In a truck power take-off, two straight-toothed gears turn side by side on a 25 mm shaft between two housing walls. A washer at each wall takes their end rub.

- The walls are 73.0 mm apart and the gears together 69.6 mm long. Total end float: 0.3 to 0.7 mm.
- One gear's end face runs from 26 to 50 mm diameter, the other's from 26 to 58 mm, at up to 2,820 rpm, with light end load.
- The wall behind has a 32 mm bearing bore.
- The washer must not turn. Each wall has a notch 11 mm wide and 7 mm deep. The notch's floor is 19.0 mm from the shaft axis, and it opens at the housing's flange face, 22.7 mm from the axis.
- Nothing inside the notch may pass the flange face. Between the walls, the washer may reach 27 mm from the axis.
- Splash oil, up to 90 °C.
- 8,000 a year.

The gears rub on this washer with only splash oil, so its faces must be hard, yet it needs something bent into the notch. Soft DC01 sheet allows both: it is stamped and bent, then case-hardened to 58 HRC and ground on its running face.

Two washers of 1.45 mm leave 73 − 69.6 − 2.9 = 0.5 mm of float. The outside is 51 mm, just over the smaller gear face, and the 25.4 mm hole clears the shaft by 0.2 mm all round.

A tab 10 mm wide is bent away from the gear and reaches 4.5 mm into the wall. It has 0.5 mm of play on each side in the notch, and its outer face stays about 0.8 mm inside the flange face. Slots 2 mm wide beside the tab run 2 mm past the bend line, so the bend does not tear or distort the running face.

CAD program (FreeCAD, mm):

```python
"""Thrust washer."""

import math

import FreeCAD as App
import Part
from FreeCAD import Vector

WASHER_D, WASHER_HOLE, WASHER_T = 51, 25.4, 1.45
TAB_W, TAB_L, TAB_AT, TAB_BEND_R, TAB_RELIEF = 10, 3.5, 19.5, 1, 2


def washer_blank():
    blank = Part.makeCylinder(WASHER_D / 2, WASHER_T).cut(
        Part.makeCylinder(WASHER_HOLE / 2, WASHER_T)
    )

    # opening around the tab, with a round-ended relief on each side
    x_in = TAB_W / 2
    x_mid = x_in + TAB_RELIEF / 2
    x_out = x_in + TAB_RELIEF
    y_relief = -TAB_AT + 1
    y_top = y_relief + TAB_RELIEF / 2
    y_out = -WASHER_D

    p1 = Vector(-x_out, y_out, 0)
    p2 = Vector(-x_out, y_relief, 0)
    p3 = Vector(-x_in, y_relief, 0)
    p4 = Vector(-x_in, -TAB_AT, 0)
    p5 = Vector(x_in, -TAB_AT, 0)
    p6 = Vector(x_in, y_relief, 0)
    p7 = Vector(x_out, y_relief, 0)
    p8 = Vector(x_out, y_out, 0)
    outline = Part.Wire([
        Part.LineSegment(p1, p2).toShape(),
        Part.Arc(p2, Vector(-x_mid, y_top, 0), p3).toShape(),
        Part.LineSegment(p3, p4).toShape(),
        Part.LineSegment(p4, p5).toShape(),
        Part.LineSegment(p5, p6).toShape(),
        Part.Arc(p6, Vector(x_mid, y_top, 0), p7).toShape(),
        Part.LineSegment(p7, p8).toShape(),
        Part.LineSegment(p8, p1).toShape(),
    ])
    opening = Part.Face(outline).extrude(Vector(0, 0, WASHER_T))
    return blank.cut(opening)


bend_z = WASHER_T + TAB_BEND_R
outer_r = TAB_BEND_R + WASHER_T
c45 = math.sqrt(0.5)


def tab_point(y, z):
    return Vector(-TAB_W / 2, y, z)


t1 = tab_point(-TAB_AT, 0)
t2 = tab_point(-TAB_AT - outer_r, bend_z)
t3 = tab_point(-TAB_AT - outer_r, bend_z + TAB_L)
t4 = tab_point(-TAB_AT - TAB_BEND_R, bend_z + TAB_L)
t5 = tab_point(-TAB_AT - TAB_BEND_R, bend_z)
t6 = tab_point(-TAB_AT, WASHER_T)
outer_mid = tab_point(-TAB_AT - outer_r * c45, bend_z - outer_r * c45)
inner_mid = tab_point(-TAB_AT - TAB_BEND_R * c45, bend_z - TAB_BEND_R * c45)

profile = Part.Wire([
    Part.Arc(t1, outer_mid, t2).toShape(),
    Part.LineSegment(t2, t3).toShape(),
    Part.LineSegment(t3, t4).toShape(),
    Part.LineSegment(t4, t5).toShape(),
    Part.Arc(t5, inner_mid, t6).toShape(),
    Part.LineSegment(t6, t1).toShape(),
])
tab = Part.Face(profile).extrude(Vector(TAB_W, 0, 0))

result = washer_blank().fuse(tab).removeSplitter()
Part.show(result)
```
